The first lens group of a microscope objective, a cemented doublet of 9.6 g, needs a carrier that centres it in the 22 mm bore of a brass barrel. From the carrier's front end, where a lip with a 19.4 mm opening stops it, the barrel's bore begins at 4.3 mm (a 22.4 mm bore surrounds the part ahead of it), and the next carrier's flat end, a ring from 18 to 21.6 across, lies at 10.7; the doublet is 19.9 across, with a flat front face at 0.2 and a convex rear face of 25.8 radius whose crown lies at 10.2. The stack is clamped with 110 N, none of which may pass through the glass, the objective hangs front down at 5 to 40 °C, and 5,000 are needed a year.

The doublet's only convex outer face is at the rear, so the seat goes behind it: the edge of an 18 mm hole, 8.58 from the front. On that edge the glass can be rolled until it runs true, before silicone fixes it.

Brass C360 expands with the barrel. Outside, lens bore and seat are turned in one chucking, so they share an axis, and black oxide cuts reflections.

The outside is 21.99, a close slide in the barrel. The lens bore is 20.3, which leaves 0.2 a side for silicone, injected through four countersunk 1.2 mm holes. The wall left is 0.85 mm; 110 N over its 56 mm² is 2 MPa.

The ends stand 0.2 and 0.5 beyond the glass, so the clamping load stays in metal. Front down, the bond carries only the doublet's weight, about 0.1 N.

CAD program (OpenSCAD, mm):

```openscad
// Front cell.

$fn = 192;
eps = 0.01;

EDGE = 0.2;  // broken edges
NOSE_LIP_T = 1.1;
BORE_D = 22;
// lenses: front radius, thickness, back radius
FRONT_FLINT = [0, 4, 23.2];
FRONT_CROWN = [FRONT_FLINT[2], 6, -25.8];
SHORT_AIR = 1;
FRONT_LENS_D = 19.9;
FRONT_FLINT_AT = NOSE_LIP_T + 0.2;  // the lip clears the glass
FRONT_CROWN_AT = FRONT_FLINT_AT + FRONT_FLINT[1];
MENISCUS_AT = FRONT_CROWN_AT + FRONT_CROWN[1] + SHORT_AIR;
CELL_D = BORE_D - 0.01;
SEAT_D = 18;
LENS_GUARD = 0.5;  // a cell stands this far beyond the face on its seat
BOND = 0.2;  // a side: the silicone swells with heat as fast as the gap between brass and glass opens
// the silicone is injected through the glue holes
GLUE_HOLES = 4;
GLUE_HOLE_D = 1.2;
GLUE_SINK_D = 1.6;
GLUE_FROM_SEAT = 3;
SECOND_CELL_AT = MENISCUS_AT - LENS_GUARD;

// How far a convex lens face at diameter d lies behind its vertex.
function sag(radius, d) = radius - sqrt(pow(radius, 2) - pow(d, 2) / 4);

// Seat and glue holes are measured from the cell's mouth.
length = SECOND_CELL_AT - NOSE_LIP_T;
bore = FRONT_LENS_D + 2 * BOND;
seat = round(100 * (length - LENS_GUARD - sag(abs(FRONT_CROWN[2]), SEAT_D))) / 100;
glue = seat - GLUE_FROM_SEAT;

// The wall and its seat, with broken edges.
module cell_body() {
    rotate_extrude()
        polygon([
            [bore / 2 + EDGE, 0],
            [CELL_D / 2 - EDGE, 0],
            [CELL_D / 2, EDGE],
            [CELL_D / 2, length - EDGE],
            [CELL_D / 2 - EDGE, length],
            [SEAT_D / 2, length],
            [SEAT_D / 2, seat],
            [bore / 2, seat],
            [bore / 2, EDGE]
        ]);
}

// A hole down from z = 0, with a 90 degree countersink.
module countersunk_hole(d, sink_d, depth) {
    rotate_extrude()
        polygon([
            [0, -depth],
            [d / 2, -depth],
            [d / 2, -(sink_d - d) / 2],
            [sink_d / 2 + eps, eps],
            [0, eps]
        ]);
}

// Places for radial holes in a wall of outside diameter d.
module round_the_wall(d, z, count) {
    for (k = [0 : count - 1])
        rotate([0, 0, 360 / count * k])
            translate([d / 2, 0, z])
                rotate([0, 90, 0])
                    children();
}

difference() {
    cell_body();
    round_the_wall(CELL_D, glue, GLUE_HOLES)
        countersunk_hole(GLUE_HOLE_D, GLUE_SINK_D, CELL_D / 4);
}
```
